- Cools four power devices in a mains supply: 8 W each, 32 W in all.
- Datum: the devices' mounting plane, the top of the circuit board, and the middle of the row.
- Devices: 15.9 wide, 5 thick; screw centres 18 above the board, at ±8.5 and ±25.5 mm along the row. A 0.3 mm insulating pad lies between.
- M3 screws reach 4.1 mm behind the mounting plane.
- The part also stands on the board and is soldered into it, through holes for 2 mm pins that may be placed freely.
- Air at 35 °C or a little more flows along the row.
- Room: 70 mm along the row, 29 high, 20 behind the mounting plane.
- 100,000 a year.

Four devices at 17 mm pitch need 68 mm, so that is the length. With the air flowing along the row, a constant section with fins in that direction fits, and it can be extruded in 6063-T6 aluminium and sawn off.

The section is 26 high. A 4.5 mm base spreads the heat and takes the whole 4.1 mm of screw; the M3 holes are tapped right through it. Eight fins, 1 thick and 13 deep, leave seven channels 2.6 mm wide. Their surface is 7 x 28.6 x 68 = 13,600 mm². The sink should run at about 90 °C, an estimate still to be tested.

Aluminium doesn't solder readily, so two holes in the underside, 59 mm apart, take pressed-in solder pins. They sit in the middle of the base, with more than 1 mm of metal on each side.

CAD program (FreeCAD, mm):

```python
"""Switch sink."""

from math import radians, tan
import FreeCAD as App
import Part
from FreeCAD import Vector

M3 = 3
SINK_H = 26
SINK_BASE = 4.5
FIN_L = 13
FIN_T = 1
FINS = 8
SWITCH_SINK = (155, 68)
DEVICE_Z = 18
DEVICE_PITCH = 17
PEG_D = 2
PEG_IN = 5
PEG_END = 4.5
TAP_DRILL = 2.5
DEVICES = [(i - 1.5) * DEVICE_PITCH for i in range(4)]


def peg_places(length):
    return [(SINK_BASE / 2, s * (length / 2 - PEG_END)) for s in (-1, 1)]


length = SWITCH_SINK[1]
devices = DEVICES
pitch = (SINK_H - FIN_T) / (FINS - 1)

r, tap, drill = TAP_DRILL / 2, SINK_BASE + 1, SINK_BASE + 3
along_x = Vector(1, 0, 0)
tapped = Part.makeCylinder(M3 / 2, tap, Vector(0, 0, 0), along_x).multiFuse([
    Part.makeCylinder(r, drill, Vector(0, 0, 0), along_x),
    Part.makeCone(r, 0, r * tan(radians(31)), Vector(drill, 0, 0), along_x),
])
pegs = [Part.makeCylinder(PEG_D / 2, PEG_IN + 1, Vector(x, y, 0)) for x, y in peg_places(length)]

sink = Part.makeBox(SINK_BASE + FIN_L, length, SINK_H, Vector(0, -length / 2, 0))
for i in range(FINS - 1):
    # air gap above fin i, open at the tips and both ends
    gap = Part.makeBox(
        FIN_L + 1, length + 2, pitch - FIN_T, Vector(SINK_BASE, -length / 2 - 1, i * pitch + FIN_T)
    )
    sink = sink.cut(gap)
sink = sink.Solids[0]
long_edges = [e for e in sink.Edges if abs(e.tangentAt(e.FirstParameter).y) > 0.999]
sink = sink.makeFillet(0.45, long_edges)

for y in devices:
    sink = sink.cut(tapped.translated(Vector(0, y, DEVICE_Z)))
for peg in pegs:
    sink = sink.cut(peg)

result = sink
Part.show(result)
```
